- Hand knob that shifts a cutting torch sideways while the machine runs; gloved hands, outdoors, near hot plate.
- Three on each machine, 3,000 a year.
- Datum: the steel shim, 16 mm across, on which the knob's foot rests; it turns with the knob, and the spring rubs on its other face. z runs outward.
- Shaft: 9.95 mm steel, reaching to z = 12, with a hole for a 3 mm cross pin at z = 4. The pin is 16 mm long and must not stand out.
- Torque: up to 1 N m in either direction.
- A spring presses the foot away from the slide with 30 N.

At 1 N m a 52 mm knob asks for 38 N at the rim, which a gloved hand gives without effort. A plastic knob could soften beside hot plate, so this one is die-cast in aluminium A380. At 3,000 a year the die pays, and only the bore and the pin hole are machined.

It is a cap on a hub. The hub is 16 mm at its foot, the same as the shim and the pin's length, so the pin ends flush. It is reamed to 10 mm, 13 mm deep, which clears the shaft's end.

The cap is 13 mm high and starts 18 mm above the foot. Eight shallow flutes give grip. It is hollow from below: the wall is about 4 mm between the flutes and the top 3.5 mm, which saves metal and avoids a thick mass that would shrink into pores. The die parts at the cap's lower rim, and all walls but a 2 mm band there taper for release.

The model, in CadQuery:

```python
"""Bar knob."""

import math
import cadquery as cq


def polar(radius, degrees):
    return radius * math.cos(math.radians(degrees)), radius * math.sin(math.radians(degrees))


KNOB_PIN = 4


def turn(profile):
    """Revolves an outline (diameter, z) about the Z axis."""
    points = [(d / 2, z) for d, z in profile]
    points = [(0, points[0][1])] * (points[0][0] > 0) + points + [(0, points[-1][1])] * (points[-1][0] > 0)
    return cq.Workplane("XZ").polyline(points).close().revolve(360, (0, 0, 0), (0, 1, 0))


BAR_KNOB = (52, 31)
KNOB_RIM = 13


def knob_casting(d, height):
    """A fluted cap on a hub, hollow underneath; it parts at the rim."""
    rim = height - KNOB_RIM
    casting = turn([(d, rim), (d, rim + 2), (d - 1, height - 3), (d - 4, height - 1), (d / 2, height)])
    flute = turn([(12, rim - 1), (13, height)])
    for k in range(8):
        casting = casting.cut(flute.translate((*polar(d / 2 + 4.5, 45 * k + 22.5), 0)))
    return (
        casting.cut(turn([(d - 8, rim), (d - 9.5, height - 5), (d - 12, height - 3.5)]))
        .union(turn([(16, 0), (18, height - 3)]))
        .cut(turn([(9.4, 0), (7.6, height - 3.5)]))
    )


def knob(d, height):
    depth = 13 + 0.6  # the drill goes ahead of the reamer
    bore = turn([(10, -1.5), (10, depth), (0, depth + 0.3 * 10)])
    cross_hole = cq.Workplane("XZ", origin=(0, 0, KNOB_PIN)).circle(3 / 2).extrude(17 / 2 + 1, both=True)
    return knob_casting(d, height).cut(bore).cut(cross_hole)


result = knob(*BAR_KNOB)
```
